- Guides a sprung pin that blocks a safe's bolt carriage if the lock is punched out.
- Datum: the carriage's edge, on the door's flat steel inner plate. Sizes run away from the carriage.
- Pin: 10 mm round, 88 mm long, axis 21.5 mm above the plate. Its tip waits at +2 mm and drops to −12 mm.
- On the pin: a 16 mm clip at +28 to +29, and behind it a spring 14 mm across, 44 mm long when cocked, which needs a seat.
- A fork comes down from above onto the pin at +20 to +22, and must be able to lift away.
- Room: 18 mm to one side of the axis, 24 mm to the other, 41 mm high.
- Load: 600 N sideways on the dropped pin, near −6 mm.
- Greased, indoors. The inner plate is mild steel. It has two 6 mm locating holes under the pin's axis, at +32 and +54.
- 300 a year.

The pin needs two guides in line and the fork needs access from above, which suggests a U of bent sheet, open at the top. It is 3 mm S235, laser-cut, bent and welded to the inner plate. Two 6 mm holes in its base take pins that locate it during welding.

It is 66 mm long. The front leg starts at +10 and the rear leg's inside face is at +73, where the 44 mm spring seats. When the pin drops 14 mm, the clip stops 1 mm short of the front leg and the pin's tail is still in the rear one. Both holes are 10.5 mm, loose enough to slide after painting.

The dropped pin loads the front leg with about 770 N. The leg is 24 mm wide, so 770 × 21.5 / 288 gives 57 MPa. At 24 mm wide and 34 mm high the bracket stays inside its room.

The part in CadQuery (millimetres):

```python
"""Relocker bracket. y = 0 is the front leg's outside face, 10 mm from the carriage's edge; z = 0 is the inner plate's face."""

import cadquery as cq

T = 3                                   # sheet of body and door
SLAB = 44
PLATE = 4
PIN_L = 5
FLOAT = (PIN_L - PLATE) / 2
LINK_Z = 59
CARRIAGE_Z = LINK_Z + PLATE + FLOAT
RELOCK_D = 10
RELOCK_Z = CARRIAGE_Z + PLATE / 2
BRACKET_L = 66
BRACKET_H = 34
BRACKET_PILOTS, PILOT_PIN = (22, 44), 6  # pinned to the inner plate while it is welded


outer = (
    cq.Workplane("XY")
    .box(24, BRACKET_L, BRACKET_H, centered=(True, False, False))
    .edges("|X and <Z")
    .fillet(2 * T)
)
inner = (
    cq.Workplane("XY", origin=(0, T, T))
    .box(24, BRACKET_L - 2 * T, BRACKET_H - T, centered=(True, False, False))
    .edges("|X and <Z")
    .fillet(T)
)
relock_hole = (
    cq.Workplane("XZ", origin=(0, 0, RELOCK_Z - SLAB))
    .circle(RELOCK_D / 2 + 0.25)
    .extrude(-BRACKET_L)
)
pilots = (
    cq.Workplane("XY")
    .pushPoints([(0, y) for y in BRACKET_PILOTS])
    .circle(PILOT_PIN / 2)
    .extrude(T)
)

result = outer.cut(inner).cut(relock_hole).cut(pilots)
```
